- A block that stays for good on a rail of a welded steel frame. It carries a removable table plate clear of the rail and holds one locating bush.
- Datum: centre of the block's top face; x along the rail.
- Rail: 60 mm wide, its top flat over the middle 44 mm. Clamps need at least 25 mm between rail and plate.
- Plate: edges at x = ±76.2. Clamps hook at least 25 mm in under each edge.
- Two M10 screws at x = ±25.4 reach 19.7 mm below the datum and pull 15 kN each.
- Bush at x = -25.4: nose 14.03 mm across and 7.5 long, pressed in, with a 0.5 mm fillet under its collar. The screw passes through it.
- The top faces of all blocks on a frame must lie in one plane, and bush positions must hold within hundredths of a millimetre.
- Needed: 10,000 a year.

Welding moves the rail, so nothing accurate is cut beforehand. The block is sawn from S355 flat bar with 7 mm to spare on top and welded on. It is then faced, bored and tapped together with all the others on the frame.

Finished, it stands 28 mm high. Its length of 95 mm puts each end 28.7 mm back from the plate's edge, so clamps can hook in. The 25 mm width leaves 5.5 mm of wall on each side of the 14 mm bush bore.

That bore is 8 mm deep, so the nose can't bottom, and its mouth is chamfered to clear the bush's fillet. Below it the screw still has 11.7 mm of thread, more than its own diameter. The tap drill stops at 24.5 mm, which keeps the holes blind.

CAD program (build123d, mm):

```python
"""Locating seat; z = 0 is its underside, so the brief's datum lies at z = SEAT_H."""

from build123d import *

GRID = 50.8
MOUNT_D = 11
SEAT_L, SEAT_W, SEAT_H = 95, 25, 28
NOSE_D = 14
NOSE_DEPTH = 8
SEAT_CORE, SEAT_DRILL_DEPTH, SEAT_TAP_DEPTH = 8.5, 24.5, 22
BUSH_FILLET = 0.5
PLATE_SCREW = (10, 30, 17.5, 5.5, 6)  # ISO 7380, tightened to 30 N m
MOUNT_XS = [-GRID / 2, GRID / 2]
BUSH_X = MOUNT_XS[0]
ON_BASE = (Align.CENTER, Align.CENTER, Align.MIN)


def make_seat():
    with BuildPart() as seat:
        Box(SEAT_L, SEAT_W, SEAT_H, align=ON_BASE)
        with Locations([(x, 0, SEAT_H) for x in MOUNT_XS]):
            CounterSinkHole(PLATE_SCREW[0] / 2, MOUNT_D / 2, SEAT_TAP_DEPTH, 90)  # M10
            Hole(SEAT_CORE / 2, SEAT_DRILL_DEPTH)  # tap drill
    return seat.part


with BuildPart() as seat:
    add(make_seat())
    with Locations((BUSH_X, 0, SEAT_H)):
        CounterSinkHole(NOSE_D / 2, NOSE_D / 2 + BUSH_FILLET, NOSE_DEPTH, 90)

result = seat.part
```
